- Covers a block of foam on a pool cleaner's deck and carries one end of the lifting handle.
- Datum: deck height at the machine's centre; x across, y rearward. The handle's axis is turned 9° from x, this end forward; the other is a half turn away.
- Handle: turns on a 10 mm pin, 25 mm above the deck. A 16 mm clip inside the float, with its face 187.8 mm out along the axis, keeps the pin in. Its leg starts 192.6 mm out along the axis and reaches 12 mm to each side of it. It must stop when flat, both ways.
- A 6 mm sprung pin in the leg, 27 mm from the axis, reaches in to 188 mm and locks it upright, at 42° and at 90° either way.
- Foam: x 148 to 176, y ±28, 64 mm high.
- Lid: swings up past the float's inner side and ends, and is 0.7 mm away when shut.
- Two shell towers of 16 mm at x 160, y ±37, 63 mm high, take 4.2 mm thread-forming screws from below.
- Load: 150 N upward at the pivot; if lifted while locked flat, 500 N on each pin.
- Floods when submerged. Sun and chlorine.
- 40,000 a year.

The handle's pull decides the shape. It acts at x 188, 30 mm ahead of the middle, while the screws stand at x 160, so the float tries to tip about its inner edge at x 141. The front screw then holds about 150 × 47 / 19 / 2 + 150 × 30 / 74 = 250 N, in a boss with a 14.5 mm deep pilot hole.

The rest is a smooth ASA hood with 2.6 mm walls. Where the handle turns, it has a flat pad, whose wall grows from 3.6 mm at the foot to 3.9 mm at the pivot and 4.2 mm at the top. The pivot pin presses on it with up to 13 MPa. The locking pin presses with about 25 MPa, which has to be proved by test.

The pad has a 10.25 mm hole for the pivot and five 6.3 mm holes for the lock. Two blocks stand 8 mm out of it, with their tops 12 mm below the axis, and the leg lies on one or the other when flat.

One slide along the handle's axis forms pad, holes and stops together. Two 2.4 mm vents in the top let the air out. Turned half round it fits the other side, so one mould serves both.

CAD program (build123d, mm):

```python
"""Side float. A flooded cover over its foam core. x runs along the handle's axis, and z = 0 lies 163 below the deck."""

import math
from build123d import *

DRAFT = 1
FINE_DRAFT = 0.6
SKIN = 2.6  # wall of the hood
PILOT = {2.9: 2.3, 3.5: 2.8, 4.2: 3.4}  # cored holes for the thread-forming screws
BOSS = {2.9: 6.5, 3.5: 7.5, 4.2: 9}
DECK_Z = 163
FLOAT_ROWS = [(DECK_Z, 141, 189, 69, 10, 13), (178, 141.5, 188.4, 67.7, 10, 13), (197, 142.3, 187.2, 65.4, 9.6, 13), (225, 144.1, 182.7, 59.7, 6.8, 11.9), (236, 146.2, 177.7, 56.4, 4.3, 11.1), (244, 151, 169, 51, 1, 7)]
FLOAT_VENTS = [(160, -45), (160, 45)]
FLOAT_SCREWS = [(160, -37), (160, 37)]
FLOAT_BOSS_Z = 226
PIVOT_Z, HANDLE_SKEW, HANDLE_LEAN, HANDLE_SWING = 188, -9, 42, 90
PAD_X = 192
HANDLE_HALF = 12
PIVOT_D = 10
LOCK_Y = 27
LOCK_STEPS = [(6, 8.6), (8, 10.1), (6, 16.8), (4, 33)]  # diameter, and where it ends from the tip
LOCK_ANGLES = (-HANDLE_SWING, -HANDLE_LEAN, 0, HANDLE_LEAN, HANDLE_SWING)


def sin(degrees):
    return math.sin(math.radians(degrees))


def cos(degrees):
    return math.cos(math.radians(degrees))


def on_circle(centre, radius, degrees):
    return (centre[0] + radius * cos(degrees), centre[1] + radius * sin(degrees))


def level(z):
    """Sketch plane for x and y."""
    return Plane.XY.offset(z)


def side(x):
    """Sketch plane for y and z; it faces +x."""
    return Plane.YZ.offset(x)


def within(frame, plane):
    """A sketch plane, taken in another frame."""
    return Plane(frame * plane.location)


def discs(plane, diameter, *centres):
    with BuildSketch(plane) as sketch:
        with Locations(*centres or [(0, 0)]):
            Circle(diameter / 2)
    return sketch.sketch


def span(plane, u0, u1, v0, v1, radius=0):
    """A rectangle between its edges."""
    with BuildSketch(plane) as sketch:
        with Locations(((u0 + u1) / 2, (v0 + v1) / 2)):
            RectangleRounded(abs(u1 - u0), abs(v1 - v0), radius) if radius else Rectangle(abs(u1 - u0), abs(v1 - v0))
    return sketch.sketch


def oblong(plane, half_u, half_v, radius=0):
    return span(plane, -half_u, half_u, -half_v, half_v, radius)


def outline(plane, *corners):
    """A closed outline. A corner is (u, v), or (u, v) of a point on an arc and then of its end; a radius may follow."""
    ends = [corner[2:] if len(corner) > 3 else corner for corner in corners]
    with BuildSketch(plane) as sketch:
        with BuildLine():
            for start, end, corner in zip(ends[-1:] + ends, ends, corners):
                ThreePointArc(start[:2], corner[:2], end[:2]) if len(corner) > 3 else Line(start[:2], end[:2])
        make_face()
        for end in ends:
            if len(end) == 3:
                fillet(sketch.vertices().sort_by_distance((*end[:2], 0))[0], end[2])
    return sketch.sketch


def drafted(sketch, depth, angle=DRAFT):
    """A sketch extruded so that it narrows by the draft angle; a negative depth goes against its plane."""
    solids = []
    for face in sketch.faces():
        way = face.normal_at() * math.copysign(1, depth)
        solid = extrude(face, abs(depth), dir=way, mode=Mode.PRIVATE).solid()
        walls = [wall for wall in solid.faces() if abs(wall.normal_at().dot(way)) < 0.5]
        solids.append(solid.draft(walls, Plane(face.center(), z_dir=way), angle) if angle else solid)
    return Part(Compound(solids).wrapped)


def pad(sketch, depth, angle=DRAFT):
    add(drafted(sketch, depth, angle))


def pocket(sketch, depth, angle=0):
    add(drafted(sketch, depth, angle), mode=Mode.SUBTRACT)


def inset(rows, wall, run):
    """For each row of a lofted skin: the height and the inset of its inner face. run gives a row's mean half size."""
    steps = []
    for k, row in enumerate(rows):
        below, above = rows[max(k - 1, 0)], rows[min(k + 1, len(rows) - 1)]
        lean = math.atan2(run(below) - run(above), above[0] - below[0])
        drop = wall if row is rows[-1] else wall * math.sin(lean) if k else bool(wall)
        steps.append((row[0] - drop, wall * math.cos(lean) * (0.6 if row is rows[-1] else 1)))
    return steps


LOCK_HOLES = [on_circle((0, 0), LOCK_Y, 90 + angle) for angle in LOCK_ANGLES]
PAD_WALL, STOP_Y = 3.6, 30


def pad_plane(x):
    """Sketch plane square to the handle's axis, which is the x axis of a side float."""
    return within(Pos(0, 0, PIVOT_Z), side(x))


def float_level(z):
    """Sketch plane for the cleaner's x and y in a side float."""
    return within(Rot(0, 0, -HANDLE_SKEW), level(z))


def pad_outline(x, wall=0):
    radius, foot = LOCK_Y + 7 - wall, DECK_Z - PIVOT_Z - bool(wall)
    return outline(pad_plane(x), (-radius - 0.6, foot), (radius + 0.6, foot), on_circle((0, 0), radius, 2), (0, radius, *on_circle((0, 0), radius, 178)))


def float_skin(plane_at, wall=0):
    """A smooth body through the right side float's rows; with a wall, the room inside it."""
    sections = []
    for (_, x0, x1, y, bulge, radius), (z, step) in zip(FLOAT_ROWS, inset(FLOAT_ROWS, wall, lambda row: (row[2] - row[1] + row[3]) / 3)):
        x0, x1, y, radius = x0 + step, x1 - step, y - step, radius - step
        sections.append(outline(plane_at(z), (x0, y, radius), (x0, -y, radius), (x1 - bulge, -y, radius), (x1, 0, x1 - bulge, y, radius)))
    return loft(sections, mode=Mode.PRIVATE)


def float_body(wall=0):
    """The right side float, with the flat pad that the handle turns on."""
    with BuildPart() as body:
        add(float_skin(float_level, wall))
        face = PAD_X - PAD_WALL * wall / SKIN
        boss = drafted(pad_outline(face, wall), 170 - face, 0)
        add(boss & drafted(oblong(level(DECK_Z - 1), face, 60), 70, FINE_DRAFT) if wall else boss)
    return body.part


top = FLOAT_ROWS[-1][0]
with BuildPart() as pod:
    add(float_body())
    add(float_body(SKIN), mode=Mode.SUBTRACT)
    pad(discs(float_level(top - 1.5), BOSS[4.2], *FLOAT_SCREWS), FLOAT_BOSS_Z - top + 1.5)
    pocket(discs(float_level(FLOAT_BOSS_Z), PILOT[4.2], *FLOAT_SCREWS), 14.5, FINE_DRAFT)
    pocket(discs(float_level(top), 2.4, *FLOAT_VENTS), -SKIN - 0.5)  # they let the air out
    x, y = FLOAT_VENTS[1]
    pocket(span(float_level(top), x - 0.6, x + 0.6, 4 - y, y - 4), -0.4)  # shallow groove along the top
    pocket(discs(pad_plane(PAD_X), PIVOT_D + 0.25), -5)
    pocket(discs(pad_plane(PAD_X), LOCK_STEPS[0][0] + 0.3, *LOCK_HOLES), -5)
    for way in (1, -1):
        pad(span(pad_plane(PAD_X), way * (STOP_Y - 2), way * (STOP_Y + 2), -HANDLE_HALF, -HANDLE_HALF - 12.4), 8)  # the handle's stops

result = pod.part
```
